Every cart needs a plate with its type, payload and serial number on the front, readable for the life of the machine.

Its centre is the datum. The front panel is 6 mm painted steel with four M3 threads at the corners of a rectangle 126 mm wide and 84 high. An operator's panel begins 92 mm to the left, and the top edge of the front panel is 63 mm up. People wipe it with wet rags and grinding dust settles on it. There is no load on it apart from that. 60 a year, each with its own number.

This plate only has to lie flat, stay legible and not rust, so I use 1 mm aluminium 5052, which shrugs off wet cleaning even where the paint gets scratched.

At 60 a year a stamping tool isn't worth having. The plate is laser cut, tumbled to take off the sharp edges that would cut a cleaning rag, and painted black as a ground for the text. Type, payload and serial number are then laser engraved through the paint, 0.1 mm into the metal, because rags with grinding dust in them would rub off print. The letters are bare aluminium, bright on black, and stay cut in the metal if the paint round them wears. The program leaves them out, since each plate has its own number.

It measures 138 x 96 mm: 6 mm outside the screw centres all round. That leaves 23 mm to the operator's panel and 15 to the top edge. The holes are 3.4 mm for M3, and the corners have a 4 mm radius.

The part in CadQuery (millimetres):

```python
"""Rating plate."""

import cadquery as cq

RATING_SIZE = (138, 96)
RATING_T = 1
RATING_SCREW_IN = 6
CLEARANCE = {3: 3.4, 4: 4.5, 5: 5.5, 6: 6.6, 8: 9, 10: 11, 12: 13.5, 16: 17.5}

# each plate's own text is laser engraved after painting, 0.1 deep, and isn't drawn
result = (
    cq.Workplane("XY")
    .box(*RATING_SIZE, RATING_T, centered=(True, True, False))
    .edges("|Z")
    .fillet(4)
    .faces(">Z")
    .workplane(origin=(0, 0, RATING_T))
    .rarray(RATING_SIZE[0] - 2 * RATING_SCREW_IN, RATING_SIZE[1] - 2 * RATING_SCREW_IN, 2, 2)
    .hole(CLEARANCE[3])
)
```
